The push handle of a flat-packed trolley is a bent steel tube, 22 mm outside and 19 mm bore, whose two legs each stand on a flat steel lug 22 mm square. An M8 rod comes up through a 9 mm hole in the lug and must pull the leg down with 9.4 kN; its nut is tightened from the far end, about 530 mm away, where nobody can hold the rod. Each leg also brings 46 N·m from a push, and 16,000 ends are needed a year.

The leg needs a solid threaded end, so I use a flanged nut, cold headed in C10C and welded into the tube. Its 22 mm collar, 6 mm high, matches the tube and carries the clamp straight into the lug, so the rod's pull never loads the tube or the weld. The 18.7 mm tail reaches 12 mm up the raw bore with 0.3 mm of play, and a 1.5 mm chamfer starts it.

The rod must not turn with its nut. So the M8 thread is 17 mm deep in an 18 mm body, with only the 6.8 mm tapping hole beyond. The rod jams in the last, tapered turns and holds while the nut is tightened. It then has about 15 mm of thread, nearly two diameters. Tapping follows welding, which keeps the thread clean and true.

CAD program (CadQuery, mm):

```python
"""Spigot. A flanged nut that is welded into a handle's leg; its thread ends short of the far face and so stops the tie rod."""

import cadquery as cq

TUBE = 22
COLLAR_H, TAIL_D, TAIL_L, LEAD = 6, 18.7, 12, 1.5  # the handle's spigot
THREAD = 8
TAP_DRILL = 6.8
TAP_DEPTH = 17

spigot = (
    cq.Workplane("XY")
    .circle(TAIL_D / 2)
    .extrude(TAIL_L)
    .faces(">Z")
    .edges()
    .chamfer(LEAD)
    .faces("<Z")
    .workplane()
    .circle(TUBE / 2)
    .extrude(COLLAR_H)
    .faces("<Z")
    .workplane()
    .cboreHole(TAP_DRILL, THREAD, TAP_DEPTH)
)

result = spigot
```
